- Turns a lead screw at half the speed of a motor shaft that lies parallel to it, 54 mm away. The pinion will be cut to match.
- Torque: 10 N·m in normal work, 16 N·m at stall; about 22 rev/min.
- Datum: rear face of the screw's bearing, z aft. The part must clamp that bearing's inner ring, 18.4 mm across.
- The bearing housing, with a 26 mm bore, stands out to z = 4.
- Journal: 12 mm, with a 4 × 4 × 12 key to DIN 6885 centred at z = 10. An M10 × 1 thread for the clamping nut starts at z = 19.
- Four 12 mm frame rods stand 68 mm from the axis.
- Closed, dry hull with occasional grease. Two a year.

A 2:1 pair on 54 mm centres comes out at module 1.5 with 48 and 24 teeth. The gear is then 75 mm over the tips and clears the rods by 24 mm.

At stall the teeth carry 16 / 0.036 = 444 N. On a 12 mm face that is about 60 MPa at the root, easy for C45 without hardening.

The hub, 18 mm across and 8 mm long, reaches into the housing's bore and presses on the inner ring only. It also holds the teeth 4 mm clear of the housing. Total length is 20 mm, 1 mm past the start of the thread, so the nut clamps gear and bearings together.

The price is a thin hub: just under 1 mm at the keyway's corners. Two thirds of the key's length lies under the toothed part, where there is plenty of metal. The blank is turned, hobbed and broached, then blackened.

The model, in CadQuery:

```python
"""Gear."""

import cadquery as cq
from math import acos, cos, pi, radians, sin, tan

EDGE = 0.5
BALLAST_JOURNAL = 12
GEAR_MODULE = 1.5
GEAR_TEETH = 48
GEAR_W = 12
GEAR_HUB_L = 8
GEAR_HUB_D = 18
BACKLASH = 0.1
KEY_W = 4
KEYWAY_TOP = 7.8


def involute_teeth(plane, module, count, backlash):
    """Outline of a 20 degree gear with a tooth on +X."""
    r = module * count / 2
    angle = radians(20)
    base, root, tip = r * cos(angle), r - 1.25 * module, r + module
    half = lambda rho: (pi * r / count - backlash) / (2 * r) + tan(angle) - angle - tan(a := acos(min(base / rho, 1))) + a
    point = lambda rho, turn: (rho * cos(turn), rho * sin(turn))
    radii = [root + (tip - root) * k / 4 for k in range(5)]
    outline = plane.moveTo(*point(root, -half(root)))
    for turn in (2 * pi * k / count for k in range(count)):
        outline = (
            outline
            .spline([point(rho, turn - half(rho)) for rho in radii[1:]], includeCurrent=True)
            .threePointArc(point(tip, turn), point(tip, turn + half(tip)))
            .spline([point(rho, turn + half(rho)) for rho in radii[-2::-1]], includeCurrent=True)
            .threePointArc(point(root, turn + pi / count), point(root, turn + 2 * pi / count - half(root)))
        )
    return outline.close()


GEAR_L = GEAR_HUB_L + GEAR_W

hub = cq.Workplane("XY").circle(GEAR_HUB_D / 2).extrude(GEAR_HUB_L).faces("<Z").edges().chamfer(EDGE)
teeth = involute_teeth(
    cq.Workplane("XY", origin=(0, 0, GEAR_HUB_L)), GEAR_MODULE, GEAR_TEETH, BACKLASH
).extrude(GEAR_W)
keyway = cq.Workplane("XY").box(KEYWAY_TOP, KEY_W, GEAR_L, centered=(False, True, False))

gear = (
    hub.union(teeth)
    .faces(">Z").workplane(origin=(0, 0, 0)).hole(BALLAST_JOURNAL)
    .edges("%CIRCLE").edges(cq.selectors.RadiusNthSelector(0)).chamfer(EDGE)
    .cut(keyway)
)

result = gear
```
